- Front of a loudspeaker's amplifier: covers a cabinet cut-out, carries the boards, is all the user sees.
- Positions x/z, mm. Cut-out 100×60, centre 0/42.75; room outside 155×95.
- Brackets' M3 tapped ends: ±46/25.6, ±46/38.1.
- Control bushes Ø7: −36.5/27.5, −24.4/27.5, −13.3/27.5 (these need durable scales), 9.6/62.5.
- Phono collars Ø10.5: −36.35/44.6, −22.05/44.6; their 2.9 screw −29.2/37.6.
- M12 jack −11/62.5; Ø5 jack 17.9/48.7; Ø3 lamp 26.1/40.3; sleeve for Ø2.6 hole 20.2/56.9.
- Button stems Ø3.7: 25.85/47.4, 34.1/47.4, 42.35/47.4.
- Housings: mains 22×15.5 27.9/28.75; tweeter 7.4×6.1 −2/24.05; DC 9×11 6.6/26.5; USB 13.1×5.7, its mouth's lips 14.2×6.8, −7.3/47.8; card 14×1.9 7.7/53.95.
- Infrared lens Ø3.6 34.1/40.9.
- Snap-in rocker, window 13.6×8.6 −0.3/38.2, pressed with 60 N.
- Dry; 50,000 yearly.

The openings are so crowded that they set the thickness. With 0.35 mm of play round most sockets, the narrowest webs, such as rocker to USB, come out at about 1.55 mm. Piercing wants webs wider than the sheet, so it is 1.5 mm thick. Steel DC01 gives three times aluminium's stiffness at that thickness, which helps under the thumb load.

At 50,000 a year a progressive die pays. It pierces and blanks the plate, which is then deburred and painted black. Window corners are rounded.

The outline is 140 × 85.5 mm with ends of 46 mm radius. Six 4.2 mm holes lie outside the cut-out: two at the ends, 127 mm apart, and four on 70 × 71 mm.

The tweeter and DC sockets share one stepped window, because only 0.4 mm separates their housings.

Each lower control gets a scale of 13 dots over 270°, coined into the face so that wear cannot rub it off. The top dot is larger.

The part in FreeCAD (millimetres):

```python
"""Plate. Lies face up, its y along the product's z."""

import FreeCAD as App
import Part
from FreeCAD import Vector
from math import cos, radians, sin, sqrt, tan

PLATE_L, PLATE_H, PLATE_T, END_R = 140, 85.5, 1.5, 46
FIXING_D, FIXING_X, FIXING_Z, FIXING_END = 4.2, 35, 35.5, 63.5
FIXINGS = [(side * x, PLATE_H / 2 + z) for side in (-1, 1) for x, z in ((FIXING_END, 0), (FIXING_X, FIXING_Z), (FIXING_X, -FIXING_Z))]
SCREW_X, SCREW_ZS = 46, (25.6, 38.1)
SIDE_SCREWS = [(side * SCREW_X, z) for side in (-1, 1) for z in SCREW_ZS]
M3_CLEAR = 3.6
PLAY = 0.35
WINDOW_R = 0.8
SCALE_R, SCALE_STEP, SCALE_DOTS, DOT_D, TOP_DOT_D, DOT_SLOPE = 5, 22.5, 13, 0.8, 1.1, 30
BOARD_T = 1.6
MAIN_TOP, PLAYER_Z, MIC_Z = 21, 51.4, 69
PLAYER_TOP = PLAYER_Z + BOARD_T
POT_XS, MIC_POT_X = (-36.5, -24.4, -13.3), 9.6  # volume, treble, bass; microphone
POT_AXIS = 6.5
BUSH_D = 7
TWEETER_X = -2
TWEETER = (7.4, 7, 6.1)
DC_X = 6.6
DC_BODY = (9, 14.5, 11)
INLET_X = 27.9
INLET_BODY = (22, 22, 15.5)
ROCKER_AT = (-0.3, 38.2)
ROCKER_WINDOW = (13.6, 8.6)
PHONO_X = -29.2
PHONO_AXIS = 6.8
PHONO_PITCH = 14.3
PHONO_SCREW_AXIS = 13.8
COLLAR_D = 10.5
USB_X = -7.3
USB_AXIS = 3.6
USB_WINDOW = (14.8, 7.5)
CARD_X = 7.7
CARD_BODY = (14, 15, 1.9)
CARD_WINDOW = (15, 2.7)
IR_JACK_X = 17.9
IR_JACK_AXIS = 2.7
IR_JACK_D = 5
BUTTON_X, BUTTON_PITCH, BUTTON_AXIS, BUTTON_HOLE_D = 34.1, 8.25, 4, 5
BUTTON_XS = [BUTTON_X + k * BUTTON_PITCH for k in (-1, 0, 1)]
LAMP_AT = (26.1, 40.3)
LAMP_D = 3
EYE_AT = (BUTTON_X, 40.9)
EYE_WINDOW = (4.6, 4.9)
MIC_X = -11
MIC_THREAD = 12
AERIAL_AT = (20.2, 56.9)
AERIAL_HOLE_D = 2.6


def window(x, z, w, h, r=WINDOW_R):
    """Corners (x, z, radius) of a rectangle, anticlockwise from the lower left."""
    return [(x + i * w / 2, z + k * h / 2, r) for i, k in ((-1, -1), (1, -1), (1, 1), (-1, 1))]


def socket_windows(play):
    """A window for the inlet, and a stepped one that tweeter socket and DC jack share."""
    inlet, tweeter, dc = (window(x, MAIN_TOP + h / 2, w + 2 * play, h + 2 * play)
                          for x, (w, _, h) in ((INLET_X, INLET_BODY), (TWEETER_X, TWEETER), (DC_X, DC_BODY)))
    return inlet, [tweeter[0], *dc[1:], (dc[0][0], tweeter[3][1], WINDOW_R), tweeter[3]]


def rounded(corners):
    """The prism inside corners (x, y, radius), as thick as the plate."""
    points = [Vector(x, y, 0) for x, y, _ in corners]
    prism = Part.Face(Part.makePolygon(points + points[:1])).extrude(Vector(0, 0, PLATE_T))
    for x, y, r in corners:
        middle = Vector(x, y, PLATE_T / 2)
        edge = min(prism.Edges, key=lambda e: e.CenterOfMass.distanceToPoint(middle))
        prism = prism.makeFillet(r, [edge])
    return prism


def plate_holes():
    """x, z and diameter of the round holes, without the fixing holes."""
    return [*[(x, z, M3_CLEAR) for x, z in SIDE_SCREWS],
            *[(x, MAIN_TOP + POT_AXIS, BUSH_D + 2 * PLAY) for x in POT_XS],
            *[(PHONO_X + side * PHONO_PITCH / 2, PLAYER_Z - PHONO_AXIS, COLLAR_D + 2 * PLAY) for side in (-1, 1)],
            *[(x, PLAYER_Z - BUTTON_AXIS, BUTTON_HOLE_D) for x in BUTTON_XS],
            (PHONO_X, PLAYER_Z - PHONO_SCREW_AXIS, M3_CLEAR),
            (IR_JACK_X, PLAYER_Z - IR_JACK_AXIS, IR_JACK_D + 2 * PLAY),
            (MIC_X, MIC_Z - POT_AXIS, MIC_THREAD + 2 * PLAY),
            (MIC_POT_X, MIC_Z - POT_AXIS, BUSH_D + 2 * PLAY),
            (*LAMP_AT, LAMP_D + 2 * PLAY),
            (*AERIAL_AT, AERIAL_HOLE_D)]


def plate_windows():
    eye = window(*EYE_AT, *EYE_WINDOW)
    return [[(x, z, EYE_WINDOW[0] / 2 - 0.1) for x, z, _ in eye[:2]] + eye[2:],
            *socket_windows(PLAY),
            window(*ROCKER_AT, *ROCKER_WINDOW),
            window(USB_X, PLAYER_Z - USB_AXIS, *USB_WINDOW),
            window(CARD_X, PLAYER_TOP + CARD_BODY[2] / 2, *CARD_WINDOW)]


def oval():
    """The plate's outline: two arcs that meet the straight edges at a corner."""
    x = PLATE_L / 2 - END_R + sqrt(END_R ** 2 - (PLATE_H / 2) ** 2)
    a, b, c, d = Vector(-x, 0, 0), Vector(x, 0, 0), Vector(x, PLATE_H, 0), Vector(-x, PLATE_H, 0)
    outline = [Part.LineSegment(a, b),
               Part.Arc(b, Vector(PLATE_L / 2, PLATE_H / 2, 0), c),
               Part.LineSegment(c, d),
               Part.Arc(d, Vector(-PLATE_L / 2, PLATE_H / 2, 0), a)]
    return Part.Face(Part.Wire([curve.toShape() for curve in outline])).extrude(Vector(0, 0, PLATE_T))


def scale_dots(k):
    """The cones that are coined into the plate's face, round the three lower shafts, at step k of the scale."""
    r, angle = (DOT_D if k else TOP_DOT_D) / 2, radians(k * SCALE_STEP)
    depth = r * tan(radians(DOT_SLOPE))
    return [Part.makeCone(0, r, depth, Vector(x + SCALE_R * sin(angle),
                                              MAIN_TOP + POT_AXIS + SCALE_R * cos(angle),
                                              PLATE_T - depth))
            for x in POT_XS]


plate = oval()
for x, z, d in [(x, z, FIXING_D) for x, z in FIXINGS] + plate_holes():
    plate = plate.cut(Part.makeCylinder(d / 2, PLATE_T, Vector(x, z, 0)))
for corners in plate_windows():
    plate = plate.cut(rounded(corners))
for k in range(-(SCALE_DOTS // 2), SCALE_DOTS // 2 + 1):
    plate = plate.cut(scale_dots(k))

result = plate
Part.show(result)
```
